Last gear of a mower's wheel drive; it turns the wheel shaft. With two in each mower, we need 60,000 a year.

Heights are in mm outward from the inner bearing's face.
- It meshes with a 14-tooth PA6 pinion of module 1.25, 20°, profile shift +0.3, at 45 mm centre distance. The pinion's teeth span 6.8 to 14.8. The ratio is 14:58. The pinion is one piece with a 60-tooth wheel, Ø61.4, which spans 0.8 to 6.8 and runs under this gear's teeth and beside its hub.
- The shaft is Ø14 with two flats 12 mm apart, between the inner bearing at 0 and the outer one at 17.3. The gear slides on before the second bearing is pressed on.
- Only the bearings' inner rings turn with it.
- Torque reaches 2.5 N m, in both directions.
- A closed, greased case, −10 to 50 °C. It should run quietly.

At 2.5 N m the teeth carry 2.5 / 0.03625 = 69 N. With a 7 mm face and a form factor of 0.35 that is 69 / (7 × 1.25 × 0.35) = 23 MPa, within reach of acetal, which also runs well against PA6. Life is still to be tested. Moulding gives teeth, hub and bore in one shot.

The 58 teeth have a shift of −0.3, which matches the pinion and keeps the 45 mm centres.

The hub is 16.5 mm long and leaves 0.4 mm at each bearing. It needs that length: on the two flats the pressure peaks at about 18 MPa. The bore has 0.15 mm of play and 0.3 mm chamfers at both ends, so it slides on easily.

Only the bearings stop the gear along the shaft. Their inner rings end at about Ø15, but the hub's ends reach Ø19.8, so plain end faces would rub on the seals, which stand still. At each end, two pads beside the flats therefore stand 0.2 mm proud of the hub, within the shaft's Ø14. They touch only the inner ring and keep the hub 0.2 mm off the seal. The chamfers are small to leave room for the pads: at 1.5 mm they would open the bore to Ø15 and take the pads away.

Between hub and rim the gear thins to a 3 mm web, so that it cools evenly and stays round. The rim keeps 2.6 mm under the teeth.

The part in build123d (millimetres):

```python
"""Axle gear. z runs outward from the mower's middle plane; the brief's height 0, the inner bearing's face, is z = 111.5."""

import math
from build123d import *

SIDES = (-1, 1)  # left, right
DRAFT = 0.7
STAGES = [(0.8, 14, 61), (1, 14, 60), (1.25, 14, 58)]  # module, pinion, wheel
SHIFT, BACKLASH = 0.3, 0.14
STAGE_H = [(106.5, 111.5), (112.3, 118.3), (119, 126)]  # faces of the three wheels
CASE_FLOOR = 103.5
COVER_IN = 128.8
BEARING = (10, 26, 8)
SHAFT_COLLAR = 14
SHAFT_FLATS = 12
PAD, BORE_CHAMFER = 0.2, 0.3  # the pads' height over the hub's ends


def tan(degrees):
    return math.tan(math.radians(degrees))


def polar(r, degrees, about=(0, 0)):
    return (about[0] + r * math.cos(math.radians(degrees)), about[1] + r * math.sin(math.radians(degrees)))


def outline(corners, inset=0.0, z=0.0, plane=Plane.XY):
    """A face through corners (x, y, radius), drawn in by inset."""
    points = [Vector(c[0], c[1]) for c in corners]
    hand = math.copysign(1, sum(a.cross(b).Z for a, b in zip(points, points[1:] + points[:1])))
    runs = []
    for before, here, after, corner in zip(points[-1:] + points[:-1], points, points[1:] + points[:1], corners):
        a, b = (here - before).normalized(), (after - here).normalized()
        here += Vector(-a.Y - b.Y, a.X + b.X) * (hand * inset / (1 + a.dot(b))) + Vector(0, 0, z)
        if len(corner) > 2 and corner[2]:
            half = math.acos(a.dot(b)) / 2
            radius = corner[2] - inset * hand * math.copysign(1, a.cross(b).Z)
            reach = radius * math.tan(half)
            runs.append([here - a * reach, here + (b - a).normalized() * radius * (1 / math.cos(half) - 1), here + b * reach])
        else:
            runs.append([here])
    edges = []
    for run, following in zip(runs, runs[1:] + runs[:1]):
        edges += [Edge.make_three_point_arc(*run)] if len(run) > 1 else []
        edges.append(Edge.make_line(run[-1], following[0]))
    return plane.location * Face(Wire(edges))


def bosses(places, d, tip, root, draft=DRAFT, mode=Mode.ADD, plane=Plane.XY):
    """Round bosses, d across at the height tip and wider toward root; subtracted, they are drafted pockets."""
    low, high = sorted((tip, root))
    radii = [d / 2 + abs(z - tip) * tan(draft) for z in (low, high)]
    with Locations(*(plane.location * Pos(p[0], p[1], (low + high) / 2) for p in places)):
        Cone(*radii, high - low, mode=mode) if draft else Cylinder(d / 2, high - low, mode=mode)


def turned(profile):
    """A body of revolution about z from corners (r, z, radius)."""
    return Solid.revolve(outline(profile, plane=Plane.XZ), 360, Axis.Z)


CENTRE = [(0, 0)]


def gear(module, teeth, shift):
    """The outline of an involute gear of 20 degrees, with a tooth on +x."""
    pitch, pressure = module * teeth / 2, math.radians(20)
    base, root, tip = pitch * math.cos(pressure), pitch + module * (shift - 1.25), pitch + module * (shift + 1)
    involute = lambda angle: math.tan(angle) - angle
    half = lambda r: math.degrees((module * (math.pi / 2 + 2 * shift * math.tan(pressure)) - BACKLASH) / (2 * pitch) + involute(pressure) - involute(math.acos(min(base / r, 1))))
    start = max(base, root)
    radii, edges = [start + (tip - start) * (k / 4) ** 1.5 for k in range(5)], []
    for k in range(teeth):
        at = 360 * k / teeth
        for s in SIDES:
            edges.append(Edge.make_spline([Vector(polar(r, at + s * half(r))) for r in radii]))
            if root < start:
                edges.append(Edge.make_line(polar(root, at + s * half(start)), polar(start, at + s * half(start))))
        edges.append(Edge.make_three_point_arc(polar(tip, at - half(tip)), polar(tip, at), polar(tip, at + half(tip))))
        edges.append(Edge.make_three_point_arc(polar(root, at + half(start)), polar(root, at + 180 / teeth), polar(root, at + 360 / teeth - half(start))))
    return Face(Wire(edges))


def toothed(stage, large, low, high):
    module, pinion, wheel = STAGES[stage]
    return Solid.extrude(Pos(0, 0, low) * (gear(module, wheel, -SHIFT) if large else gear(module, pinion, SHIFT)), (0, 0, high - low))


def web_recess(stage, hub_r):
    """The ring that thins a wheel to a web between hub and rim."""
    (module, _, wheel), (low, high) = STAGES[stage], STAGE_H[stage]
    rim = module * (wheel / 2 - SHIFT - 1.25) - 2.6
    return turned([(hub_r, low), (rim, low), (rim - 0.2, high - 3, 1), (hub_r + 0.2, high - 3, 1)])


def bore(d, flats, low, high):
    """A round bar with two flats that face y, for a bore from low to high; it widens into a chamfer at both ends and runs on past them."""
    side = lambda half: [
        (half + BORE_CHAMFER, low - 1), (half + BORE_CHAMFER, low), (half, low + BORE_CHAMFER),
        (half, high - BORE_CHAMFER), (half + BORE_CHAMFER, high), (half + BORE_CHAMFER, high + 1),
    ]
    flat = side(flats / 2)
    between_flats = outline([*flat, *((-y, z) for y, z in reversed(flat))], z=-d, plane=Plane.YZ)
    with BuildPart() as bar:
        add(turned([(0, low - 1), *side(d / 2), (0, high + 1)]))
        add(Solid.extrude(between_flats, (2 * d, 0, 0)), mode=Mode.INTERSECT)
    return bar.part


low, high = CASE_FLOOR + BEARING[2] + 0.4, COVER_IN - 0.4
with BuildPart() as wheel:
    add(toothed(2, True, *STAGE_H[2]))
    add(web_recess(2, SHAFT_COLLAR / 2 + 3), mode=Mode.SUBTRACT)
    for end in (low, high):
        bosses(CENTRE, SHAFT_COLLAR + 5.8, end, STAGE_H[2][1] - 1.5)
    fillet(wheel.edges(Select.NEW), 1)
    # Of this core the bore leaves two pads at each end, beside the flats; they meet the bearing's inner ring before the hub can meet the seal
    bosses(CENTRE, SHAFT_COLLAR, low - PAD, high + PAD, 0)
    add(bore(SHAFT_COLLAR + 0.15, SHAFT_FLATS + 0.15, low, high), mode=Mode.SUBTRACT)

result = wheel.part
```
